We need the piston for a counterbalance cylinder, bore 60 mm. The rod is 30 mm thick and ends in an M24 × 2 thread 30 mm long, behind a shoulder that seats on the piston's front face. Oil is on the rod's side only, up to 249 bar, so the rod is pulled with 53 kN. Behind the piston is plain air, and no oil may get there by any path. With the rod fully in, there are 62 mm from its shoulder to the metal at the cylinder's end.

Use the seals that we stock: a polyurethane U-cup 60 × 50 × 7.3, and PTFE guide strips 9.5 wide and 1.5 thick. The eyes at both ends of the cylinder swing, so expect some side load. 300 a year.

Oil has two ways past a piston, round it and along the rod's thread. The U-cup closes the first. For the second I tap the M24 × 2 hole blind, 32 mm deep. The drill's tip ends about 8 mm short of the rear face, so there is solid metal behind the rod.

The body is turned from continuous-cast ductile iron bar, which is dense enough for pressure and doesn't seize readily if it ever touches the bore. It is 59.5 mm across, which leaves 0.25 mm a side, so that the guide strips carry the side load and the metals stay apart.

Two strips stand 30 mm apart, one on each side of the seal, to keep the piston straight. Their grooves are 9.7 mm wide, and the seal's is 8 mm wide, with its floor 5 mm below the bore's wall. All this fits in 50 mm of length, within the 62 mm available. Both edges are tapered, and the rear one leads into the bore.

The model, in build123d:

```python
"""Piston."""

import math
from dataclasses import dataclass
from build123d import *

PITCH = {3: 0.5, 4: 0.7, 5: 0.8, 6: 1, 8: 1.25, 10: 1.5, 12: 1.75, 16: 2, 24: 3}
TOWER_Z = 226
EAR_Z = 317
BORE_D, BARREL_D, ROD_D, PIN_D, PIVOT_DEEP = 60, 70, 30, 40, 70  # bore and pins
WELD_BEVEL = 3.5
PIVOT_COVER_D = 106
PIVOT_DOME = (76, 15)
GLAND_SPIGOT = (61, 18)
ROLLER, SHIM = (40, 51, 68, 38), (40, 50, 1)  # SL04 5008-PP: bore, race, outside, width; DIN 988 shim beside it
PISTON_L = 50
ROD_THREAD = (24, 2, 30)
STOP_PIN_D = 35
STOP_END_D = 25


def under(z, x=0, y=0):
    return Plane((x, y, z), (1, 0, 0), (0, 0, -1))


CENTRE = ((0, 0),)


def turned(profile, plane=Plane.XY, rounds=()):
    """A profile of (radius, z) revolved about the plane's normal. rounds: (corner's index, radius)."""
    with BuildPart() as body:
        with BuildSketch(Plane.XZ) as section:
            with BuildLine():
                Polyline(*profile, close=True)
            make_face()
            for index, radius in rounds:
                fillet(section.vertices().sort_by_distance((*profile[index], 0))[0], radius)
        revolve(axis=Axis.Z)
    return plane.location * body.part


@dataclass
class Holes:
    """Holes from a plane inward: "drill", "tap", "ream" or "flat" (spot face, counterbore)."""

    name: str
    plane: Plane
    spots: tuple
    d: float
    depth: float
    kind: str = "drill"
    through: bool = False
    above: float = 0  # metal may stand this far over the plane
    fine: float = 0  # a fine thread's pitch
    point: int = 140  # the drill's angle

    @property
    def pitch(self):
        return self.fine or PITCH[self.d]

    @property
    def drill_d(self):
        return round(self.d - self.pitch, 2) if self.kind == "tap" else self.d - 0.3 if self.kind == "ream" else self.d

    @property
    def drill_depth(self):
        return self.depth + (1 if self.through else 3 * self.pitch if self.kind == "tap" else 2 if self.kind == "ream" else 0)

    @property
    def tip(self):
        return self.drill_d / 2 / math.tan(math.radians(self.point / 2))

    def places(self, lift=0):
        return [self.plane.location * Pos(x, y, lift) for x, y in self.spots]

    def solids(self):
        r, core, end = self.d / 2, self.drill_d / 2, self.drill_depth
        if self.through or self.kind == "flat":
            steps = [(r, -end), (0, -end)]
        else:
            steps = [(r, -self.depth), (core, -self.depth)] * (core < r) + [(core, -end), (0, -end - self.tip)]
        tool = turned([(0, self.above + 0.5), (r, self.above + 0.5), *steps])
        return [place * tool for place in self.places()]

    def threads(self):
        return [thread(False, self.d, a.position, b.position, self.pitch) for a, b in zip(self.places(), self.places(-self.depth))] if self.kind == "tap" else []


def machine(cuts):
    """Takes the cuts out of the part that is being built."""
    add([solid for cut in cuts for solid in cut.solids()], mode=Mode.SUBTRACT)


def thread(male, d, start, end, pitch=0):
    return {"male": male, "d": d, "pitch": pitch or PITCH[d], "from": list(start), "to": list(end)}


_end, _r, _z = STOP_END_D / 2 - 0.03, STOP_PIN_D / 2 - 0.04, EAR_Z - TOWER_Z - 0.3


def grooved(r, grooves):
    """Profile points of grooves (from, to, floor) in a face of radius r."""
    return [point for z0, z1, floor in grooves for point in ((r, z0), (floor, z0), (floor, z1), (r, z1))]


_r, _root = BARREL_D / 2, BARREL_D / 2 - WELD_BEVEL
RUN_GAP = 0.25
CUP = (5, 8)
GUIDE = (1.5, 9.7)
PISTON_CUP_Z = 21
PISTON_GUIDE_Z = (5, 35)
piston_thread = Holes("rod thread", under(0), CENTRE, ROD_THREAD[0], ROD_THREAD[2] + 2, "tap", fine=ROD_THREAD[1])  # blind, so that no oil passes it
_r = BORE_D / 2 - RUN_GAP
PISTON_GROOVES = sorted((z, z + width, BORE_D / 2 - depth) for z, (depth, width) in zip((PISTON_CUP_Z, *PISTON_GUIDE_Z), (CUP, GUIDE, GUIDE)))  # from, to, floor
PISTON = [(0, 0), (_r - 1, 0), (_r, 2), *grooved(_r, PISTON_GROOVES), (_r, PISTON_L - 2), (_r - 1, PISTON_L), (0, PISTON_L)]
_r, _z, _bore = GLAND_SPIGOT[0] / 2 - 0.02, -GLAND_SPIGOT[1], ROD_D / 2 + RUN_GAP
_r, _w, _z = PIN_D / 2 - 0.01, 2 * (ROLLER[3] + SHIM[2]), 2 - PIVOT_DEEP
(_r, _z), _rim = (PIVOT_DOME[0] / 2, PIVOT_DOME[1]), PIVOT_COVER_D / 2
profile = PISTON
cuts = [piston_thread]

with BuildPart() as part:
    add(turned(profile))
    if cuts:
        machine(cuts)

result = part.part
```
